We need the part that raises a 21 kg table robot so that its lowered tool clears the table. The robot's base must sit 57 mm above the table top.

Datum: the robot's vertical axis, x and y in mm.

- Table: four M8 bolts at (±60, ±60); two 6 mm pins at (±60, 0), up to 9 mm proud. The bolts also pass through the robot's base flange.
- Base above: 138 mm square underside, four M5 threads 12 deep at (±46, ±46), two 5 x 12 mm dowels at (41, -57) and (-41, 57), entering the base by up to 6.5 mm. The dowels stay in your part when the base comes off.
- Table space: 160 x 160 mm.

Fast swings overturn it with 500 N m and twist it with 73 N m. Indoor clean room, wiped often. 2,000 a year.

The part is a spacer that must pass 500 N m into four bolts. When the arm pulls over a corner, one of them takes up to 500 / 0.17 = 2.9 kN. Each M8 therefore runs through a full-height boss of 11 mm radius, so that it clamps solid metal between base and table.

The rest can be hollow. At 2,000 a year a gravity die pays, in A356. The block is 140 mm square, tapering to 138 at the top, with 7 mm walls at the rim and a pocket open downward, drafted 2° so that the core draws.

An 11 mm deck closes the top. The M5 screws come up from below; their spot faces leave 9.4 mm under the heads. The dowel holes are reamed to 4.98 mm, a press fit that keeps the dowels here. The table pins get a round 6 mm hole at (60, 0) and a slot at (-60, 0), both 10 deep, in bosses of their own on the side walls. With two round, close-fitting holes, pins a few hundredths of a millimetre off their 120 mm spacing would jam. The slot runs along x, 6 mm wide and 8 mm long, so its pin may stand 1 mm off either way; it still stops the foot from turning.

The part in CadQuery (millimetres):

```python
"""Foot."""

import math
import cadquery as cq

CLEAR = {3: 3.4, 4: 4.5, 5: 5.5, 8: 9}
FOOT_W, FOOT_TOP_W, FOOT_R, FOOT_H = 140, 138, 8, 57
FOOT_WALL, FOOT_DECK, FOOT_BOSS_R = 7, 11, 11
FLOOR_BOLTS, BASE_SCREWS = 120, 92  # squares
TABLE_PIN_D, TABLE_PIN_DEPTH, TABLE_PIN_X, TABLE_PIN_BOSS_R = 6, 10, 60, 8  # an H7 hole and a slot of the same width locate the robot on its table
TABLE_PIN_SLOT_L = 8  # the slot points at the hole, so that the pins' spacing may vary
DOWEL_AT = (41, -57)
DOWEL_DEPTH = 6.5
DOWEL_SEAT = 4.98  # an undersize dowel reamer, for a press fit in the foot
SPOT_D, SPOT_DEPTH = 11, 1.6  # spot faces under M5 heads


def tan(angle):
    return math.tan(math.radians(angle))


def corners_of(size):
    return [(i * size / 2, j * size / 2) for i, j in ((1, 1), (-1, 1), (-1, -1), (1, -1))]


def level(z):
    return cq.Workplane("XY", origin=(0, 0, z))


def bore(plane, places, d, depth):
    return plane.pushPoints(places).circle(d / 2).extrude(depth)


def slab(size, radius):
    return cq.Sketch().rect(size, size).vertices().fillet(radius)


FLOOR_HOLES, BASE_HOLES = corners_of(FLOOR_BOLTS), corners_of(BASE_SCREWS)
DOWELS, TABLE_PINS = [DOWEL_AT, (-DOWEL_AT[0], -DOWEL_AT[1])], [(TABLE_PIN_X, 0), (-TABLE_PIN_X, 0)]


def cored_outline(size, inset):
    """A cast pocket's outline, with a screw boss in each corner and a boss for each locating pin."""
    return (
        cq.Sketch()
        .rect(size - 2 * inset, size - 2 * inset)
        .push(FLOOR_HOLES)
        .circle(FOOT_BOSS_R + inset, mode="s")
        .reset()
        .push(TABLE_PINS)
        .circle(TABLE_PIN_BOSS_R + inset, mode="s")
        .reset()
        .clean()
        .vertices()
        .fillet(5)
        .reset()
    )


def foot_room():
    depth, room = FOOT_H - FOOT_DECK, FOOT_W - 2 * FOOT_WALL
    return (
        level(0)
        .placeSketch(
            cored_outline(room, 0),
            cored_outline(room, depth * tan(2)).moved(cq.Location(cq.Vector(0, 0, depth))),
        )
        .loft(ruled=True)
        .faces(">Z")
        .edges()
        .fillet(3)
    )


def foot_outside():
    return (
        level(0)
        .placeSketch(
            slab(FOOT_W, FOOT_R),
            slab(FOOT_TOP_W, FOOT_R - 1).moved(cq.Location(cq.Vector(0, 0, FOOT_H))),
        )
        .loft(ruled=True)
    )


foot = (
    foot_outside()
    .cut(foot_room())
    .cut(bore(level(FOOT_H), FLOOR_HOLES, CLEAR[8], -FOOT_H))
    .cut(bore(level(FOOT_H), BASE_HOLES, CLEAR[5], -FOOT_DECK))
    .cut(bore(level(0), BASE_HOLES, SPOT_D, FOOT_H - FOOT_DECK + SPOT_DEPTH))
    .cut(bore(level(FOOT_H), DOWELS, DOWEL_SEAT, -DOWEL_DEPTH))
    .cut(bore(level(FOOT_H), DOWELS, round(DOWEL_SEAT - 0.2, 1), -(DOWEL_DEPTH + 1)))
    .cut(bore(level(0), TABLE_PINS[:1], TABLE_PIN_D, TABLE_PIN_DEPTH))
    .cut(bore(level(0), TABLE_PINS[:1], round(TABLE_PIN_D - 0.2, 1), TABLE_PIN_DEPTH + 1))
    .cut(level(0).pushPoints(TABLE_PINS[1:]).slot2D(TABLE_PIN_SLOT_L, TABLE_PIN_D).extrude(TABLE_PIN_DEPTH))
)

result = foot
```
